- Seals the seam between two links of a robot arm against dust and splashes (IP54).
- Inner link, heights from its end face:
  - groove root 106.3 mm diameter, from 0 to 2.5 mm
  - above it a 107 mm spigot, over which the seal is fitted
- Outer link: a skirt of 111 mm bore that slides down over the spigot after the seal is in. Its edge stops at 0.6 mm and is chamfered to 111.8 mm.
- The skirt turns at up to 30 rpm, back and forth through nearly a full turn.
- Grease is present; drag must stay low.
- 900 a year.

The gap between groove and skirt is only 2.35 mm a side, and the skirt slides at 0.17 m/s. That suits a soft lip better than a squeezed solid ring, which would drag. NBR stands the grease.

The bore is 105.9 mm, so the ring is stretched by 0.4 mm and grips its groove. At 2.4 mm high it has 0.1 mm of play in the groove. The lip is moulded 111.1 mm across, and a notch behind it lets it bend. The stretch carries it out to 111.5 mm on the groove. That is 0.5 mm more than the skirt, and passes inside the edge of the skirt's 111.8 mm chamfer with 0.15 mm a side. A lip moulded at 111.5 mm would measure 111.9 mm on the groove: 0.9 mm more than the skirt, and 0.1 mm more than the chamfer, so the skirt's edge could catch the tip as it slides on.

The ring is pressed in a two-part mould, parted behind the lip, so no flash lies on the sealing edge.

The part in CadQuery (millimetres):

```python
"""Large slide ring. The seam's seal: stretched into the spigot's groove, its greased lip presses on the skirt's bore"""

import cadquery as cq

SEAL_GRIP, SEAL_SQUEEZE = 0.4, 0.5  # on the diameter

spigot_d = 107
skirt_d, slide_h = 111, 2.5
groove = (spigot_d - 0.7, 0, slide_h)  # for the slide ring: root diameter, from, to

# As moulded: on the groove, the stretch carries the lip out by SEAL_GRIP
root, lip, top = groove[0] - SEAL_GRIP, skirt_d + SEAL_SQUEEZE - SEAL_GRIP, slide_h - 0.1
profile = [  # (diameter, z)
    (root, 0),
    (lip - 2.2, 0),
    (lip, top - 0.5),
    (lip, top),
    (lip - 1.2, top),
    (lip - 2.6, top / 2),
    (lip - 3.4, top),
    (root, top),
]
ring = (
    cq.Workplane("XZ")
    .polyline([(d / 2, z) for d, z in profile])
    .close()
    .revolve(360, (0, 0), (0, 1))
)

# The bottom of the V behind the lip
ring = (
    ring.edges("%CIRCLE")
    .filter(lambda e: abs(e.Center().z - top / 2) < 0.01)
    .fillet(0.3)
)

result = ring
```
